Cover a short drive chain between a gearmotor and a conveyor shaft, 20 covers a year. The chain's front side faces the gearmotor and may stay open; rear and edges must be shut off from fingers.

Origin: the lower sprocket's axis, in the chain's middle plane. The upper axis lies 448 mm away, up a slope of 28.6 degrees. The chain runs 54 outside each axis and is 23 wide. Behind the middle plane, the motor's shaft end reaches 35 and the upper hub 30. The conveyor shaft, 30 in diameter, continues rearward past the cover. To tension the chain, the motor slides level by up to 12 away from that shaft. A light barrier's beam crosses 62 beyond the upper axis and 20 to 32 above it.

An upright post, 35 square, stands behind, with its front face 44.5 from the middle plane and its centre 223 horizontally from the origin. It carries the cover alone. Allow for a 200 N knock on an edge. The cover has to come off past the conveyor shaft, which stays in place.

The open front allows a simple channel: one back and two flanges, folded from 3 mm S235 on the press brake. 

The channel is 135 wide outside, so each flange stands about 10 clear of the chain. Its back lies 43 behind the chain's middle plane, 6.5 clear of the motor's shaft end, and its rear face meets the post, to which it is welded. The flanges reach 13 past the middle plane, just beyond the chain's front face.

It is about 502 long. The lower end runs 74 past the motor sprocket's axis, and a 3 mm wall is welded across it, between the flanges. With the motor slid out by its 12, the chain reaches 64.5 past that axis, which leaves 6.5 to the wall. From an open end at 60, it would stand about 4.5 out of the cover. The upper end stops 20 short of the conveyor shaft's axis, which leaves 5 to the shaft. A longer cover would need a notch for the shaft. The channel alone would leave the last 74 of the chain bare, with the place where it runs onto the upper sprocket, and fall short of what was asked.

So a cap closes the upper turn. It is a piece of its own, asked of its designer in these sizes. Its wall is 2 mm S235, as far forward as the flanges and bent round the turn at 57 inside radius, which leaves 3 to the chain and stays inside the barrier's beam. The wall slides 15 into the channel, and the 5.5 left beside each flange is too narrow for a finger. It is welded to a back of 3 mm S235, which reaches 45 into the channel and lies on the channel's back. Four screws M5 x 10 with thread lock hold it from behind, in weld nuts on the cap; the channel has the holes for them. A slot 34 wide in the cap's own back, open toward the channel, lets it come off up the slope, past the shaft. The channel then comes off to the rear. The drive may run only with the cap on.

A 200 N knock on a flange's edge, spread over 100 mm, gives about 75 MPa at the bend. In the cap's 2 mm wall it gives about 155, still below the 235 at which S235 yields. On the cap's crown, 54.5 in front of the channel's back, it also tilts the cap with 10.9 N m. The two rows of screws are 30 apart, so the upper pair takes about 360 N. A single row in a lap of 15 would take about 1450 N, too much for thin sheet. Free corners are rounded to 2 mm.

The part in build123d (millimetres):

```python
"""Chain guard. Its origin is the middle of its back, 177 up the slope from the lower sprocket's axis and 43 behind the chain's middle plane; y runs up the slope and z toward the open front."""

import cmath
import math
from collections import namedtuple
from build123d import *

UP = (0, 0, 1)
BOTH = (-1, 1)
ON = (Align.CENTER, Align.CENTER, Align.MIN)
Bore = namedtuple("Bore", "at way d depth kind blind sink", defaults=("clear", 0, 0))
CLEAR = {3: 3.4, 4: 4.5, 5: 5.5, 6: 6.6, 8: 9, 10: 11, 12: 13.5}  # ISO 273 medium
Fold = namedtuple("Fold", "line t radius width slots", defaults=((),))
PITCH = {3: 0.5, 4: 0.7, 5: 0.8, 6: 1, 8: 1.25, 10: 1.5, 12: 1.75, 14: 2, 16: 2, 20: 2.5}  # ISO 261 coarse
SHEET_CORNER = 2
TUBE = 80
SIDE_Z = 130
FRAME_TOP = SIDE_Z + TUBE / 2
BEAM_H = 100
BEAM_LOW = 420
BEAM_TOP = BEAM_LOW + BEAM_H
GUIDE_H = 10
CHAIN_PITCH = 19.05
CHAIN_ROLLER = 12.07
DRIVE_TEETH = 17
PRIMARY_TEETH = 15
PRIMARY_LINKS = 62
END_X = 705
GEARMOTOR_HEIGHT = 100
GEARMOTOR_Z = FRAME_TOP + GEARMOTOR_HEIGHT


def pitch_radius(teeth):
    return CHAIN_PITCH / 2 / math.sin(math.pi / teeth)


CARRY_Z = BEAM_TOP + GUIDE_H + CHAIN_ROLLER / 2
SHAFT_Z = CARRY_Z - pitch_radius(DRIVE_TEETH)


def chain_pins(wheels, links):
    """Steps a chain round wheels (centre as x + iz, pitch radius; negative if it lies outside the loop), clockwise from the top of the first. Gives the pins and the slack."""
    ways, stretches = [], []
    for (a, ra), (b, rb) in zip(wheels, wheels[1:] + wheels[:1]):
        run = math.sqrt(abs(b - a) ** 2 - (ra - rb) ** 2)
        ways.append(((b - a) / complex(run, ra - rb), run))
    for (centre, r), (come, _), (go, run) in zip(wheels, ways[-1:] + ways, ways):
        wrap = math.copysign(1, r) * cmath.phase(come / go) % math.tau
        stretches.append((wrap * abs(r), lambda s, centre=centre, r=r, come=come: centre + 1j * r * come * cmath.exp(-1j * s / r)))
        stretches.append((run, lambda s, start=centre + 1j * r * go, go=go: start + go * s))
    loop = sum(length for length, _ in stretches)

    def point(s):
        s %= loop
        for length, along in stretches:
            if s <= length + 1e-9:
                return along(s)
            s -= length

    s = first = wheels[0][1] * cmath.phase(ways[-1][0])
    pins = [point(s)]
    for _ in range(links):
        s += CHAIN_PITCH
        for _ in range(3):
            s += CHAIN_PITCH - abs(point(s) - pins[-1])
        pins.append(point(s))
    return pins[:-1], s - first - loop


def taut(wheels_at, links, slack, tight):
    """The setting between slack and tight at which the chain just closes."""
    for _ in range(16):
        middle = (slack + tight) / 2
        slack, tight = (middle, tight) if chain_pins(wheels_at(middle), links)[1] > 0 else (slack, middle)
    return round(middle, 2)


def primary_wheels(gearmotor_x):
    return [(complex(END_X, SHAFT_Z), pitch_radius(PRIMARY_TEETH)), (complex(gearmotor_x, GEARMOTOR_Z), pitch_radius(PRIMARY_TEETH))]


GEARMOTOR_X = taut(primary_wheels, PRIMARY_LINKS, 350, 300)
PRIMARY_RUN = complex(END_X - GEARMOTOR_X, SHAFT_Z - GEARMOTOR_Z)
GUARD_HALF = 66
GUARD_DEPTH = 56
GUARD_BEHIND = 74  # clears the chain with the motor slid out
GUARD_SHORT = 20
GUARD_CAP_X = 38  # screws of the cap over the upper turn
GUARD_CAP_Y = (8, 38)  # from the upper end
GUARD = Fold([(-GUARD_HALF, GUARD_DEPTH), (-GUARD_HALF, 0), (GUARD_HALF, 0), (GUARD_HALF, GUARD_DEPTH)], 3, 3, round(abs(PRIMARY_RUN) + GUARD_BEHIND - GUARD_SHORT))


def facing(at, z_dir, x_dir=None):
    """A place whose z points along z_dir."""
    return Location(Plane(origin=at, x_dir=x_dir, z_dir=z_dir))


def drill(holes):
    """Cuts a list of holes into the part being built; threads are plain, at the major diameter."""
    for hole in holes:
        with Locations(facing(hole.at, hole.way)):
            Cylinder(hole.d / 2, hole.blind or hole.depth, align=ON, mode=Mode.SUBTRACT)
            if hole.blind:
                core = round(hole.d - PITCH[hole.d], 1) / 2
                Cylinder(core, hole.depth, align=ON, mode=Mode.SUBTRACT)
                with Locations((0, 0, hole.depth)):
                    Cone(core, 0, core / math.tan(math.radians(59)), align=ON, mode=Mode.SUBTRACT)
            if hole.sink:
                Cone(hole.sink / 2, 0, hole.sink / 2, align=ON, mode=Mode.SUBTRACT)


fold = GUARD
holes = [Bore((s * GUARD_CAP_X, GUARD.width / 2 - y, -GUARD.t / 2), UP, CLEAR[5], GUARD.t) for s in BOTH for y in GUARD_CAP_Y]

with BuildPart() as sheet:
    with BuildSketch(Plane.XZ):
        with BuildLine():
            FilletPolyline(*fold.line, radius=fold.radius + fold.t / 2)
        trace(line_width=fold.t)
    extrude(amount=fold.width / 2, both=True)
    fillet(sheet.edges().filter_by(GeomType.LINE).filter_by(lambda e: abs(e.length - fold.t) < 0.001).group_by(Axis.Y)[-1], SHEET_CORNER)  # the upper end's; the wall closes the lower end
    with Locations((0, -fold.width / 2, 1)):
        Box(2 * GUARD_HALF - 2, fold.t, GUARD_DEPTH - 1, align=(Align.CENTER, Align.MIN, Align.MIN))  # end wall; it runs 0.5 into back and flanges, as its welds do
    for slot in fold.slots:
        with BuildSketch():
            with Locations((slot.x, slot.y)):
                SlotCenterToCenter(slot.length, slot.d, rotation=slot.angle)
        extrude(amount=fold.t, both=True, mode=Mode.SUBTRACT)
    drill(holes)

result = sheet.part
```
